The exhaust condenser of a culture vessel is removable. This part ends its neck and makes the sealed seat in the lid's foot. Heights are from the foot's floor.

- Neck: tube, 10 mm outside and 7 mm inside, joined for good; condensate runs down through it.
- Foot: 13 mm bore, with a 7 mm hole through the floor. Round the hole is a recess 11.45 mm across and 1.2 mm deep, which holds an 8 x 1.5 mm O-ring.
- A hollow screw presses from above. Its end face spans 10.3 to 12.6 mm, its shank is 5 mm long under a hexagon, and the foot's top is at 7 mm. The foot's thread ends 1.7 mm above the floor.
- The condenser may be set at any angle round the axis.
- Clamp force about 560 N.
- No crevice toward the gas; steam at 121 °C.
- One per vessel, 300 a year.

The seat has to work at any angle, so the collar is a plain round, turned from 316. At 12.8 mm it centres in the 13 mm bore.

The neck doesn't go right through. It stands in a 10.1 mm socket on a web 1 mm thick. Without the web, the joint between neck and collar would come out in the underside at 10 mm, right on the O-ring, which spans 8 to 11 mm. With it the ring meets one unbroken face. The web's 7 mm hole continues the neck's bore without a step, and the seam is fused from inside, so the gas side has no crevice.

The underside reaches past the recess and lands on the foot's floor. That sets the ring's squeeze at 0.3 of 1.5 mm, or 20%. The landing is 18 mm², so 560 N press it with 31 MPa.

The height is 2.5 mm. Under 2 mm, the screw's hexagon would land on the foot before its shank clamped the collar.

The part in build123d (millimetres):

```python
"""Condenser collar. Here z is from the lid's top face, on which the foot stands; the foot's floor, and so the collar's underside, is at z = 2.5."""

from build123d import *

NECK_D = 10
NECK_WALL = 1.5
FOOT_FLOOR = 2.5
UNION_Z = 5
UNION_COLLAR = 12.8
UNION_WEB = 1
CUT = Mode.SUBTRACT


def turned(*profile, mode=Mode.ADD):
    """Revolves corners (diameter, z) about Z into the part being built."""
    with BuildPart() as body:
        with BuildSketch(Plane.XZ):
            with BuildLine():
                Polyline(*dict.fromkeys((d / 2, z) for d, z in profile), close=True)
            make_face()
        revolve(axis=Axis.Z)
    add(body.part, mode=mode)


def barrel(d, z0, z1, low=0, high=0, mode=Mode.ADD):
    """A round step from z0 up to z1, its low and high edges chamfered; a negative chamfer flares, as at a bore's mouth."""
    turned((0, z0), (d - 2 * low, z0), (d, z0 + abs(low)), (d, z1 - abs(high)), (d - 2 * high, z1), (0, z1), mode=mode)


with BuildPart() as collar:
    barrel(UNION_COLLAR, FOOT_FLOOR, UNION_Z, low=0.2)
    Hole(NECK_D / 2 - NECK_WALL)
    barrel(NECK_D + 0.1, FOOT_FLOOR + UNION_WEB, UNION_Z, mode=CUT)

result = collar.part
```
